We need 200,000 wooden wheels a year, four for each salt-water toy car.

Datum: the axle's centre, on the wheel's inner face.
- The axle is a 2 mm steel rod, 20 mm above the table. It passes through the wheel and centres it.
- A plastic hub lies flat on the inner face. It has two screw pilots, 5 mm either side of the axle and 6 mm deep.
- Each pilot takes a tapping screw, 2.3 mm thick and 8 mm long under a 4.8 mm washer head, driven from outside. It must not come out of the pilot's far end.

The wheel carries up to 15.8 N. The rim needs a tread but no tyre. Mind the start: the filled car weighs 1.25 N on four wheels, its drive gives 5.2 mN m in all, and rolling alone takes 1.1. It must start from any wheel position.

The axle height makes the wheel 40 mm across. A flat disc in 2.5 mm plywood, laser-cut, needs no further work, and the tread comes with the same cut.

Thickness suits the screws: 8 - 2.5 leaves 5.5 mm in a 6 mm pilot. Their holes are 2.6 mm, loose on the 2.3 mm thread, so the screws pull the disc against the hub. The 2.2 mm centre hole fits the axle closely and does the centring.

The tread is twelve notches, 4 mm wide and 1.3 mm deep. Their width is limited by starting. A wheel resting across a notch must climb over an edge 2 mm ahead of the axle. With all four wheels caught, that takes 1.25 N x 2 mm = 2.5 mN m. Rolling adds 1.1, so the car needs 3.6 of the 5.2 mN m it has.

The model, in CadQuery:

```python
"""Wheel, its origin at the axle's centre on the outer face; the inner face, where the hub lies, is at z = PLY."""

import cadquery as cq

PLY = 2.5  # as measured on each batch of sheet
WHEEL_D = 40
TREADS, TREAD_W, TREAD_DEPTH = 12, 4, 1.3
WHEEL_BORE, WHEEL_SCREW_PITCH = 2.2, 10
SCREW_HOLE = 2.6


def make_wheel():
    treads = (
        cq.Workplane("XY")
        .polarArray(WHEEL_D / 2, 180 / TREADS, 360, TREADS)
        .rect(2 * TREAD_DEPTH, TREAD_W)
        .extrude(PLY)
    )
    return (
        cq.Workplane("XY")
        .circle(WHEEL_D / 2)
        .circle(WHEEL_BORE / 2)
        .pushPoints([(-WHEEL_SCREW_PITCH / 2, 0), (WHEEL_SCREW_PITCH / 2, 0)])
        .circle(SCREW_HOLE / 2)
        .extrude(PLY)
        .cut(treads)
    )


result = make_wheel()
```
